On a drone's anticlockwise motors, 500 a year, this piece centres the propeller and holds three steel pins, 2.5 x 6 mm, on which the propeller locks; it passes on 0.38 N m and 21 N of upward thrust. Heights are from the flat top of the motor, where a 4 mm shaft end stands 3 mm high and two M2.5 threads, 3.5 mm deep, lie 7.8 mm either side of the axis, for M2.5 x 5 button screws with heads 4.7 x 1.4 mm. The propeller's hub has a 10 mm bore and rests up against the pins, whose axes lie 12.15 mm high at 100°, 205° and 325°, counted anticlockwise from one screw as seen from above (the clockwise motors have the mirror image, so that neither takes the other's propeller), and which must reach 7 mm from the rotor axis; below the hub a wave spring, 16 mm outside and 12 inside, needs a flat seat 3.2 mm high and pushes with up to 68 N.

This is a flange with a post, turned from 6061 bar and then cross-drilled. The post is 9.95 mm across, which leaves the hub 0.05 mm of play: it slides on by hand and still runs true. A 4 mm bore, 3.5 mm deep, centres the piece on the motor's shaft end.

The flange is 23 mm across and 3.2 mm thick. The screws lie partly under the spring, so their 1.4 mm heads sink into pockets 1.5 mm deep. That leaves 1.7 mm of flange under each head and 3.3 mm of screw in the motor.

Pin holes of 2.48 mm give a press fit. The pins start 1 mm from the axis: their inner corners then lie 51.3° off each pin's line, inside the 52.5° that half the smallest step allows, so they do not meet. The post ends at 15 mm, 1.6 mm above the pins. Shared by three pins at about 6 mm radius, the torque is 0.38 / (3 x 0.006) = 21 N each.

The part in CadQuery (millimetres):

```python
"""Propeller adapter."""

import math
import cadquery as cq

CLEAR = {2: 2.2, 2.5: 2.7, 3: 3.2}
PRESS = 0.02


def around(radius, *angles):
    return [(radius * math.cos(math.radians(a)), radius * math.sin(math.radians(a))) for a in angles]


MOTOR_SHAFT = 4
MOTOR_SHAFT_DEPTH = 3.5
ADAPTER_SCREWS = around(7.8, 0, 180)
ADAPTER_POCKET = (5, 1.5)
FLANGE_D, FLANGE_T, POST_D, POST_TOP = 23, 3.2, 9.95, 15
ADAPTER_OUT = [(FLANGE_D, 0), (FLANGE_D, FLANGE_T), (POST_D, FLANGE_T), (POST_D, POST_TOP - 0.8), (POST_D - 1.6, POST_TOP)]
HUB_FLOOR = 12.7
LOCK_PIN = (2.5, 6)
LOCK_PIN_FROM = 1
LOCK_ANGLES = (100, 205, 325)
LOCK_DEPTH = 1.8
LOCK_Z = HUB_FLOOR - LOCK_DEPTH + LOCK_PIN[0] / 2


def closed(profile, bore=0):
    """An outside profile, closed over the axis or a plain bore."""
    return [*profile, (bore, profile[-1][1]), (bore, profile[0][1])]


def lock_pin_hole():
    """A drilled hole with its point, from the post's side along X towards the axis."""
    d = LOCK_PIN[0] - PRESS
    end = LOCK_PIN_FROM - 0.7
    return (
        cq.Workplane("XZ")
        .polyline([
            (POST_D / 2, LOCK_Z),
            (POST_D / 2, LOCK_Z + d / 2),
            (end, LOCK_Z + d / 2),
            (end - 0.3 * d, LOCK_Z),
        ])
        .close()
        .revolve(360, (0, LOCK_Z, 0), (1, LOCK_Z, 0))
    )


adapter = (
    cq.Workplane("XZ")
    .polyline([(d / 2, z) for d, z in closed(ADAPTER_OUT)])
    .close()
    .revolve(360, (0, 0, 0), (0, 1, 0))
    .copyWorkplane(cq.Workplane("XY"))
    .circle(MOTOR_SHAFT / 2)
    .cutBlind(MOTOR_SHAFT_DEPTH)
)

for angle in LOCK_ANGLES:
    adapter = adapter.cut(lock_pin_hole().rotate((0, 0, 0), (0, 0, 1), angle))

adapter = (
    adapter.copyWorkplane(cq.Workplane("XY", origin=(0, 0, FLANGE_T)))
    .pushPoints(ADAPTER_SCREWS)
    .cboreHole(CLEAR[2.5], ADAPTER_POCKET[0], ADAPTER_POCKET[1])
)

result = adapter
```
